A pressure cooker's long handle is split: the upper half turns with the lid, and this lower half stays on the pot. Distances run out from the pot's axis, heights up from the hob.

- Steel bracket: a channel open downward, 34 mm wide inside, from 115.5 to 143. Its web's underside is at height 191.5, with 3 mm inner bends. The cheeks end at 138; beyond that only a lip remains, down to 187.9.
- The web has an M5 thread at 131, in a collar 8 across that reaches 2 down. The screw is M5 × 12, head 9.5, washer 10.
- Upper half: underside at height 203 at 141 out, 212 at 172 and 213.5 at 215; it ends at 266.5 and has an 11 mm hanging hole at 247. Keep 3 mm between the halves.
- Load: 100 N upward at 205.
- Held with a bare hand beside a hot pot; washed by hand, must not hold water.
- 100,000 a year.

I compression mould it in phenolic, which insulates and stays stiff when hot.

A tongue 33.4 mm wide fills the channel, so the grip can't twist and one screw is enough. The tongue's top is bevelled at 37° to clear the channel's inner bends. In a 100 N lift the grip pivots on the web's outer end, and the screw, 12 mm further in, pulls with 100 × 62 / 12 = 520 N, little for an M5. The grip, tongue included, is about 15 mm deep there and bends at roughly 5 MPa.

Further out it is cored from above, with walls of about 4 to 5 mm, a 4.5 mm floor and two 4 mm cross ribs. That makes three pockets, so each has its own 4 mm drain. The top follows the upper half 3.2 mm below it, and a hanging hole lines up with the one above. All sides have draft, and the thread stays in the steel.

CAD program (CadQuery, mm):

```python
"""Lower grip."""

from math import copysign, radians, sin, tan
import cadquery as cq

BRACKET_T, BRACKET_W, BRACKET_Z = 3, 40, 194.5
BRACKET_X = 143
CHEEK_X = 138
SHOULDER_Z = 187.5
KEY_X = 120
KEY_Z = 178
KEY_SCREW_X = 131
KEY_SCREW_Z = 182.5
GRIP_END, GRIP_ROUND, GRIP_GAP, HANG_X, HANG_D = 266.5, 5, 3.2, 247, 11
LOWER_LEAN = (211, 173, 4, 4.5)
LOWER_PLAN = [(128, 0), (128, 25), (178, 18, 120), (GRIP_END, 18.5, 10), (GRIP_END, 0)]
LOWER_BELLY = [(120, 175.5), (140, 176), (150, 177.5), (163, 184), (176, 185.5), (195, 188), (214, 189.5), (234, 188), (255, 184), (275, 182)]
ARCH = [(172, 212, 120), (215, 213.5, 400), (290, 208)]  # where the two grips face each other
LOWER_PARTING = [(90, SHOULDER_Z), (BRACKET_X + 0.3, SHOULDER_Z), (144.5, 200.5, 2), *[(x, z - GRIP_GAP, *r) for x, z, *r in ARCH]]
LOWER_ROOM = [(150, 0), (150, 17, 3), (178, 13.5, 100), (235, 14, 3), (235, 0)]
LOWER_FLOOR, RIB_X, DRAIN_X = 4.5, (178, 206), (155, 183, 229)
WAVE_T = 0.5


def outline(sketch, *corners):
    """A closed wire through corners (x, y) or (x, y, radius)."""
    befores, afters = corners[-1:] + corners[:-1], corners[1:] + corners[:1]
    for i, (before, corner, after) in enumerate(zip(befores, corners, afters)):
        p, r = cq.Vector(corner[:2]), sum(corner[2:])
        a, b = [(cq.Vector(c[:2]) - p).normalized() for c in (before, after)]
        half = a.getAngle(b) / 2
        start, end = p + a * (r / tan(half)), p + b * (r / tan(half))
        sketch = sketch.lineTo(start.x, start.y) if i else sketch.moveTo(start.x, start.y)
        if r:
            middle = p + (a + b).normalized() * (r / sin(half) - r)
            sketch = sketch.threePointArc((middle.x, middle.y), (end.x, end.y))
    return sketch.close()


def beside(line, t):
    """The line that runs t to the left of the given one."""
    ways = [(cq.Vector(b[:2]) - cq.Vector(a[:2])).normalized() for a, b in zip(line, line[1:])]
    moved = []
    for corner, a, b in zip(line, ways[:1] + ways, ways + ways[-1:]):
        p = cq.Vector(corner[:2]) + cq.Vector(-a.y - b.y, a.x + b.x) * (t / (1 + a.dot(b)))
        moved.append((p.x, p.y, *(r - t * copysign(1, a.cross(b).z) for r in corner[2:])))
    return moved


def both_sides(half):
    """The corners of an outline that is symmetric about x."""
    return [c for c in half if abs(c[1]) > 1e-9] + [(x, -y, *r) for x, y, *r in half[::-1] if abs(y) > 1e-9]


def across(corners, width=200):
    """A side view, drawn out evenly to both sides."""
    return outline(cq.Workplane("XZ", origin=(0, width / 2, 0)), *corners).extrude(width)


def up_to(curve, z, rise=0):
    """All that lies between a flowing side line, raised by rise, and the height z."""
    return (
        cq.Workplane("XZ", origin=(0, 50, 0))
        .spline([(x, h + rise) for x, h in curve])
        .lineTo(curve[-1][0], z)
        .lineTo(curve[0][0], z)
        .close()
        .extrude(100)
    )


def below(line):
    return across([*line, (line[-1][0], 140), (line[0][0], 140)])


def boss(d, z0, z1, angle, places):
    """Round bosses or cored holes, d across at z0 and narrowing by the draft angle toward z1."""
    height = abs(z1 - z0)
    cone = cq.Solid.makeCone(
        d / 2, d / 2 - height * tan(radians(angle)), height,
        cq.Vector(0, 0, z0), cq.Vector(0, 0, copysign(1, z1 - z0)),
    )
    return cq.Workplane("XY").pushPoints(places).eachpoint(lambda loc: cone.moved(loc))


def leaning(plan, z0, z1, inset, rake=0):
    """A grip's sides: the plan at z0 is drawn in by inset at z1, and its far end by rake more."""
    narrow = [(x - rake * (x > HANG_X), *rest) for x, *rest in beside(plan, -inset)]
    wires = [
        outline(cq.Workplane("XY", origin=(0, 0, z)), *both_sides(half)).val()
        for z, half in ((z0, plan), (z1, narrow))
    ]
    return cq.Workplane(obj=cq.Solid.makeLoft(wires, True))


def taper(plan, z0, z1, angle):
    """A block with draft: it has the plan's size at z0 and narrows toward z1."""
    return leaning(plan, z0, z1, abs(z1 - z0) * tan(radians(angle)))


def lower_grip_room():
    """Cored out from above, with two cross ribs."""
    top, bottom = LOWER_LEAN[:2]
    ribs = (
        cq.Workplane("XY", origin=(0, 0, bottom))
        .pushPoints([(x, 0) for x in RIB_X])
        .rect(4, 50)
        .extrude(top + 1 - bottom, taper=1)
    )
    return (
        taper(LOWER_ROOM, top, KEY_Z, 4.5)
        .intersect(up_to(LOWER_BELLY, top + 1, LOWER_FLOOR))
        .cut(ribs)
    )


web_z, key_y, screw = BRACKET_Z - BRACKET_T, BRACKET_W / 2 - BRACKET_T - 0.3, [(KEY_SCREW_X, 0)]
key = [(KEY_X, 0), (KEY_X, key_y, 4), (BRACKET_X + 5, key_y), (BRACKET_X + 5, 0)]
top, bottom = LOWER_LEAN[:2]

grip = leaning(LOWER_PLAN, *LOWER_LEAN).intersect(up_to(LOWER_BELLY, top + 1))
grip = grip.faces("%EXTRUSION").edges().filter(lambda e: e.Center().x > CHEEK_X).fillet(GRIP_ROUND)
cheek = cq.Plane(origin=(CHEEK_X + 0.4, 0, SHOULDER_Z), normal=(1, 0, 0.02))
grip = grip.intersect(cq.Workplane(cheek).rect(200, 200).extrude(200))
grip = grip.union(taper(key, SHOULDER_Z, KEY_Z, 1))  # keyed in the bracket
grip = grip.intersect(below(LOWER_PARTING))
grip = grip.union(taper(key, SHOULDER_Z, web_z, 37))  # bevelled to clear the bracket's bends
grip = (
    grip.cut(lower_grip_room())
    .cut(boss(HANG_D + 1, bottom, top, 1, [(HANG_X, 0)]))
    .cut(boss(4, bottom, BRACKET_Z + 2, 1, [(x, 0) for x in DRAIN_X]))  # a drain at the low end of each pocket
    .cut(boss(11.2, KEY_Z, KEY_SCREW_Z + WAVE_T, 1, screw))  # M5 head and washer, shank, and the bracket's collar
    .cut(boss(5.7, KEY_SCREW_Z, SHOULDER_Z, 1, screw))
    .cut(boss(8.8, web_z, SHOULDER_Z, 1, screw))
)

result = grip
```
